This part joins a welding torch's neck to the moving shaft of a collision sensor and feeds it current. Heights run from the shaft's end face.
- Shaft: 19.98 mm round for 8.2 mm, narrower behind, with an O-ring at height -6.3. Its end has an M10 × 1 thread round the gas passage, and two 3 mm pins standing 4 mm out at radius 7.5, 0° and 165°.
- A hollow screw with a 13.6 × 4.5 mm head fits that thread.
- Neck: 16 h7 shank, 17 mm long, ending at height 14, with a keyway at 205°. It must be removable by hand tool.
- A bellows cuff grips a 25 mm round from height -3.5 to 8.5.
- Current: 350 A at 60 % duty, through an M6 cable lug with a 14 mm palm at 130°.
- Crash: 150 N sideways at height 271, and 15 N m of twist.
- 1,000 a year.

C360 brass conducts, turns well and is springy enough for a slit clamp. Bar work followed by drilling and sawing suits 1,000 a year.

A 25 mm stem has a 20 mm socket, 9 mm deep, that slides over the shaft and its O-ring. The hollow screw pulls a 5.5 mm web against the shaft's end. Two holes in the web take the pins: 15 N m at 7.5 mm is 1 kN each, or about 83 MPa on the brass.

The 34 mm head holds the neck in a 16 mm bore, 17 mm deep. A 14 mm bore beneath it clears the screw's head. A 1.5 mm slit and a cross cut free one jaw, which an M5 screw closes. The arbor's flanges set the size of the saws: for the same jaw, a 50 mm saw in the slit would have its centre 7.2 mm from the head and a 32 mm saw in the cross cut 3.5 mm, which leaves the flanges no room. So the slit takes a 63 mm saw centred at x 27, height 40.2, and the cross cut a 50 mm saw centred at x 18.7, y 22.7. Their centres lie 13.6 and 12.4 mm from the head, and both clear flanges of 24 mm. A second M5 thread at 205° takes a set screw for the keyway, so a new neck points the same way.

A flat at 130°, 15.5 mm from the axis, gives the lug a full contact face round its M6 thread. The cross cut nicks one edge of the flat by 0.9 mm, outside the lug's palm.

CAD program (CadQuery, mm):

```python
"""Neck clamp. Here z = 0 is the underside of the 34 mm head, 8.5 mm above the shaft's end face."""

import math
import cadquery as cq

HEIGHT = 145
FLANGE_H = 45
CLOCK_D = 3
CLOCK_ANGLES = (0, 165)
M5_CLEAR, M5_COUNTERBORE = 5.5, 10
BORE_END = 45.5
RING_COLLAR_T = 2
SEAT_Z = FLANGE_H + BORE_END - RING_COLLAR_T
BULGE_FRONT = 3
PIVOT_Z = SEAT_Z - BULGE_FRONT
SPIGOT_D = 20
SHAFT_END = 28.5
CLAMP_PIN_R = 7.5
CLAMP_PIN_DEPTH = 4.2
CLAMP_D, CLAMP_H = 34, 22.5
CLAMP_Z = HEIGHT - CLAMP_H
STEM_D, STEM_SOCKET, WEB_T, WEB_HOLE = 25, 9, 5.5, 10.2  # the socket takes the shaft, whose end backs the web
STEM_SEAT = PIVOT_Z + SHAFT_END - CLAMP_Z
STEM_END, WEB_TOP = STEM_SEAT - STEM_SOCKET, STEM_SEAT + WEB_T
NECK_BORE, NECK_SEAT, NECK_NOSE = 16, 5.5, 14
CLAMP_SCREW_AT = (12, -7.5, 13.5)
CLAMP_SLIT, CLAMP_SAW, CLAMP_SAW_AT = 1.5, 63, (27, 31.7)  # the saw's centre in x and z; both saws' arbors clear the head with flanges of 24
RELIEF_SAW, RELIEF_SAW_AT = 50, (18.7, 22.7, 7.3)  # frees the jaw behind the slit
KEY_ANGLE = 205
KEY_Z = 16
LUG_ANGLE, LUG_FLAT, LUG_Z = 130, 15.5, 13.5
CLAMP_OUTSIDE = [(STEM_D, STEM_END, 1), (STEM_D, 0), (CLAMP_D, 0, 0.5), (CLAMP_D, CLAMP_H, 0.5)]
CLAMP_INSIDE = [(SPIGOT_D + 0.8, STEM_END), (SPIGOT_D, STEM_END + 1), (SPIGOT_D, STEM_SEAT), (WEB_HOLE, STEM_SEAT), (WEB_HOLE, WEB_TOP),
                (NECK_NOSE, WEB_TOP), (NECK_NOSE, NECK_SEAT, 0.3), (NECK_BORE, NECK_SEAT), (NECK_BORE, CLAMP_H, 0.7)]


def polar(radius, angle):
    return radius * math.cos(math.radians(angle)), radius * math.sin(math.radians(angle))


def radial(angle, radius, z):
    """A plane that looks outward at that angle round the axis; its y is up."""
    return cq.Plane(origin=(*polar(radius, angle), z), xDir=(*polar(1, angle + 90), 0), normal=(*polar(1, angle), 0))


def half_section(outside, inside):
    """The section of a round piece, from its two outlines."""
    corners = outside + inside[::-1]
    points = [(d / 2, z) for d, z, *_ in corners]
    section = cq.Sketch().polygon(points + points[:1])
    for d, z, *edge in corners:
        if edge:
            section = section.reset().vertices(cq.selectors.NearestToPointSelector((d / 2, z, 0))).chamfer(edge[0])
    return section.reset()


CLAMP_PINS = [polar(CLAMP_PIN_R, angle) for angle in CLOCK_ANGLES]

x, y, z = CLAMP_SCREW_AT
clamp = cq.Workplane("XZ").placeSketch(half_section(CLAMP_OUTSIDE, CLAMP_INSIDE)).revolve(360, (0, 0, 0), (0, 1, 0))
clamp = clamp.cut(
    cq.Workplane("XY", origin=(0, 0, STEM_SEAT)).pushPoints(CLAMP_PINS).circle(CLOCK_D / 2).extrude(CLAMP_PIN_DEPTH)
)

clamp_saw = (
    cq.Workplane("XZ", origin=(CLAMP_SAW_AT[0], 0, CLAMP_SAW_AT[1]))
    .circle(CLAMP_SAW / 2)
    .extrude(CLAMP_SLIT / 2, both=True)
)
relief_saw = cq.Workplane("XY", origin=RELIEF_SAW_AT).circle(RELIEF_SAW / 2).extrude(CLAMP_SLIT / 2, both=True)
clamp = clamp.cut(clamp_saw).cut(relief_saw)

screw = cq.Workplane("XZ", origin=(x, y, z))
clamp = (
    clamp.cut(screw.circle(M5_COUNTERBORE / 2).extrude(CLAMP_D / 2, combine=False))
    .cut(screw.circle(M5_CLEAR / 2).extrude(y, combine=False))
    .cut(screw.circle(5 / 2).extrude(-CLAMP_D, combine=False))  # M5
)

clamp = clamp.cut(cq.Workplane(radial(KEY_ANGLE, 0, KEY_Z)).circle(5 / 2).extrude(CLAMP_D))  # M5

lug = radial(LUG_ANGLE, LUG_FLAT, LUG_Z)
clamp = (
    clamp.cut(cq.Workplane(lug).box(CLAMP_D, 2 * CLAMP_H, CLAMP_D, centered=(True, True, False)))  # the lug's contact face
    .cut(cq.Workplane(lug).circle(6 / 2).extrude(-LUG_FLAT))  # M6
)

result = clamp
```
